A combat robot's steel shell spins round its chassis. When the shell is knocked sideways, a stop on the chassis must catch the rim after 4 mm of travel, without grabbing it. Six stops, 60 degrees apart, make up a set; we build one set a year.

Measure from the shell's axis and the floor plate's top face.
- Floor plate: aluminium, 7.94 mm thick, edge at radius 350 mm. Two M6 threads at radius 336 mm, 17 mm to each side of the stop's centre line.
- Rim: inner face at radius 387.3 mm, from 15 mm below the plate's top to 48 mm above it.
- Other turning parts pass 23 mm above the plate, and can drop 12 mm before the rim meets the floor.
- Rubber edging leaves about 85 mm of the plate's edge free.

One stop may take 10 kN, with the rim sliding past at up to 40 m/s.

HDPE slides on steel and gives a little, so the rim glances off. Six a year are milled from sheet, underside first.

Two M6 screws shouldn't carry 10 kN in shear. The block therefore has a heel that drops over the plate's edge and is hollowed to its 350 mm radius. Over 60 × 7.9 mm that is 21 MPa, close to the plastic's yield of about 25, so a heavy hit will mark the block and it is replaced.

The outer face stands at 383 mm. Its corners are rounded to 15 mm so that they don't dig into the moving rim. The nearest points come to 383.3 mm, which leaves the 4 mm gap. The flat face touches there first and beds in.

Above the plate the block is only 6 mm thick, with countersunk screws. That leaves 17 mm under the turning parts, more than the 12 mm they can drop.

The part in CadQuery (millimetres):

```python
"""Bump block. x runs outward from its inner end, 322 mm from the shell's axis; z = 0 is the floor plate's top face."""

import cadquery as cq

CLEAR = {3: 3.4, 4: 4.5, 5: 5.5, 6: 6.6, 8: 9, 10: 11, 12: 13.5}  # ISO 273 medium
SINK = {6: 13.5, 8: 18}  # countersinks for ISO 10642
BASE_D = 700
BASE_T = 7.94
BLOCK_FROM, BLOCK_TO, BLOCK_W, BLOCK_T, BLOCK_CORNERS = 322, 383, 60, 6, (4, 15)
BLOCK_SCREWS = [(336, -17), (336, 17)]

base = cq.Workplane("XY", origin=(-BLOCK_FROM, 0, -BASE_T)).circle(BASE_D / 2).extrude(BASE_T)

block = (
    cq.Workplane("XY", origin=(0, 0, -BASE_T))
    .box(BLOCK_TO - BLOCK_FROM, BLOCK_W, BASE_T + BLOCK_T, centered=(False, True, False))
    .edges("|Z and <X")
    .fillet(BLOCK_CORNERS[0])
    .edges("|Z and >X")
    .fillet(BLOCK_CORNERS[1])
    .cut(base)
    .faces(">Z")
    .workplane(origin=(-BLOCK_FROM, 0, 0))
    .pushPoints(BLOCK_SCREWS)
    .cskHole(CLEAR[6], SINK[6], 90)
)

result = block
```
